Each side of an electric unicycle has a round light, seen after dark and nearly black by day. This part is its lens and housing. Datum: the light's centre, z outward, angles clockwise from the top.

- It fills a trough in the body between radii 163.4 and 191.2. The floor is at z 43, is 2.5 mm thick and may be slotted. The neighbouring surfaces end at z 56 inside and z 54 outside. Within 30° of the top the inner neighbour is a soft leg pad instead, which rises to z 87.
- It carries an LED strip 5 mm wide, with 20 LEDs, facing inward near the outer edge.
- It hides screw lugs on the floor: four at ±26° and ±150°, 12 mm wide, from radius 177.5 outward, up to z 46; two at ±20°, 12 mm wide, from the inner edge to radius 175, up to z 48.5. Leads enter at the top over a width of 24 mm, up to z 51.4.

Service staff take it off often, with no fasteners in view. Knocks from falls, -10 to 45 °C. Make 100,000 a year.

No visible fasteners and frequent removal point to snap hooks, so the material must bend and survive a fall. Smoked polycarbonate does both, passes light and is injection moulded.

The ring is a hollow arch with walls of 1.6 to 2 mm, from radius 163.7 to 190.5, open at the back. The strip bonds inside the outer wall. The face follows its neighbours, standing 0.4 mm above each except the leg pad, which rises past it.

Eight hooks, 8 mm wide, hang from the inner wall and go through slots in the floor. A slit on each side, up to z 52, frees about 12 mm of wall. A 0.85 mm barb then has to move some 0.7 mm to pass the slot's edge, a strain of about 1.2 %, which polycarbonate takes repeatedly if no sharp corner raises it. So the corners at the slits' ends have a radius of 0.5 mm: a hook bends most there, and from a square corner it could crack after many removals. The barb's back slopes at 45°, so the ring can be prised off without breaking a hook.

Drafted notches in the walls clear the six lugs and the leads.

The part in CadQuery (millimetres):

```python
"""Light ring."""

import math
import cadquery as cq

WALL = 2.5
DOME_R = 163.4
DOME_EDGE = 56
FLOOR = 43  # of the trough under the light ring
RING_LUGS = (-150, -26, 26, 150)
COVER_LUGS = (-20, 20)
LUG = 3
COVER_LUG = 4
SNAPS, SNAP_WIDTH = (-160, -110, -58, -12, 12, 58, 110, 160), 8
LIGHT_R, LIGHT_EDGE, LIGHT_WALL, LIGHT_OUT = 191, 54, 2, 190.5
BARB, BARB_Z = 0.85, FLOOR - WALL + 0.15  # its back slopes at 45 degrees, so that the ring can be prised off
COVER_RIM = 44.5
SEAL_WIDTH = 24
SEAL_TOP = 52


def lean(height, degrees):
    return height * math.tan(math.radians(degrees))


def outline(corners):
    """A section through corners (r, z) or (r, z, radius), from a sharp one; the rounds are conics."""
    section = cq.Workplane("XZ").moveTo(*corners[0])
    for before, corner, after in zip(corners, corners[1:], corners[2:] + corners[:1]):
        p = cq.Vector(*corner[:2])
        if len(corner) < 3:
            section = section.lineTo(p.x, p.y)
            continue
        a = (cq.Vector(*before[:2]) - p).normalized()
        b = (cq.Vector(*after[:2]) - p).normalized()
        back = corner[2] / math.tan(a.getAngle(b) / 2)
        start, end = p + a * back, p + b * back
        section = section.lineTo(start.x, start.y).bezier([(p.x, p.y), (end.x, end.y)], includeCurrent=True)
    return section.close()


def wedge(x0, y0, x1, y1, z0, z1, draft):
    """A block that has these sizes at z0, and narrows toward z1 by the draft."""
    d = lean(z1 - z0, draft)
    return (
        cq.Workplane("XY", origin=((x0 + x1) / 2, (y0 + y1) / 2, z0))
        .rect(x1 - x0, y1 - y0)
        .workplane(offset=z1 - z0)
        .rect(x1 - x0 - 2 * d, y1 - y0 - 2 * d)
        .loft(ruled=True)
    )


def swung(shape, angle):
    """Turned clockwise from the top."""
    return shape.rotate((0, 0, 0), (0, 0, 1), -angle)


def light_ring_notches():
    """Room for the lugs and the leads, and slits that free the hooks."""
    inner, low = DOME_R + 0.3, FLOOR - 8
    notches = [swung(wedge(-7.2, LIGHT_R - 4, 7.2, LIGHT_R + 1.5, low, FLOOR + LUG + 0.3, 3), a) for a in RING_LUGS]
    notches += [swung(wedge(-7.6, inner - 2, 7.6, inner + 4, low, COVER_RIM + COVER_LUG + 0.3, 3), a) for a in COVER_LUGS]
    notches.append(wedge(-SEAL_WIDTH / 2 - 1, inner - 2.5, SEAL_WIDTH / 2 + 1, inner + 4, low, SEAL_TOP, 3))
    d = lean(SEAL_TOP - low, 3.5)
    slit = (
        cq.Workplane("XZ", origin=(0, inner + 4.5, 0))
        .polyline([(-1.7, low), (1.7, low), (1.7 - d, SEAL_TOP), (-1.7 + d, SEAL_TOP)])
        .close()
        .extrude(7)
        .edges("|Y")
        .edges(">Z")
        .fillet(0.5)  # rounded at its end, where a hook bends most
    )
    notches += [swung(slit.translate((x, 0, 0)), a) for a in SNAPS for x in (-SNAP_WIDTH / 2 - 1.3, SNAP_WIDTH / 2 + 1.3)]
    return notches


inner, tip = DOME_R + 0.3, BARB_Z - BARB - 2.5
middle = (inner + LIGHT_OUT) / 2

ring = outline([
    (inner, FLOOR),
    (inner + 1.6, FLOOR),
    (inner + LIGHT_WALL, DOME_EDGE - LIGHT_WALL + 0.4, 0.8),
    (middle, DOME_EDGE + 0.4 - LIGHT_WALL, 60),
    (LIGHT_OUT - LIGHT_WALL, LIGHT_EDGE - LIGHT_WALL + 0.4, 0.8),
    (LIGHT_OUT - 1.7, FLOOR),
    (LIGHT_OUT - 0.05, FLOOR),
    (LIGHT_OUT - 0.25, LIGHT_EDGE + 0.4, 1.2),
    (middle, DOME_EDGE + 0.4, 62),
    (inner + 0.2, DOME_EDGE + 0.4, 1.2),
]).revolve(360, (0, 0), (0, 1))

span = math.degrees((SNAP_WIDTH + 1) / inner)  # the slits trim its sides
hook = (
    cq.Workplane("XZ")
    .polyline([
        (inner, FLOOR),
        (inner - 0.04, BARB_Z),
        (inner - 0.04 - BARB, BARB_Z - BARB),
        (inner - 0.04 - BARB, tip + 2),
        (inner + 0.3, tip),
        (inner + 1.5, tip),
        (inner + 1.6, FLOOR),
    ])
    .close()
    .revolve(span, (0, 0), (0, 1))
)
for a in SNAPS:
    ring = ring.union(swung(hook, a + span / 2 - 90))

for notch in light_ring_notches():
    ring = ring.cut(notch)

result = ring
```
